Three cross tubes on a balance trainer's column carry its handrails, and each open tube end needs closing. The tubes are 60 × 40 mm with a 4 mm wall and 8 mm outer corners, in steel that yields at 355 MPa, and the rails' sockets are welded to their front faces near the ends. A user may push down with 2000 N on a grip about 1 m in front; three tubes share that load, and it tries to push the open ends out of square. The cap must hold the end's shape and keep damp out. Six per machine make 900 a year.

An open box end folds into a lozenge when a socket twists one of its faces. A flat plate across it stops that by shear in its own plane, so it can be thin, provided that it is welded all round.

I make it 56 × 36 mm and 3 mm thick. It lies on the tube's end face with its edge in the middle of the 4 mm wall. That leaves a 2 mm ledge all round for a fillet weld, which needs no edge preparation and stays inside the tube's outline. The corners have a 6 mm radius, to follow the tube's 8 mm at the same distance. A cap that fitted inside the tube would need a closer size and would sit askew more easily.

S355 matches the tube. The cap is laser cut, has no holes and no wrong side, and is powder coated with the column.

The part in CadQuery (millimetres):

```python
"""Yoke cap. Welded on all round, it keeps the yoke's end square under the rail's moment."""

import cadquery as cq

SHEET_T = 3
YOKE_H = 60
YOKE_D = 40
YOKE_WALL = 4

cap = (
    cq.Workplane("XY")
    .rect(YOKE_H - YOKE_WALL, YOKE_D - YOKE_WALL)
    .extrude(SHEET_T)
    .edges("|Z")
    .fillet(1.5 * YOKE_WALL)
)

result = cap
```
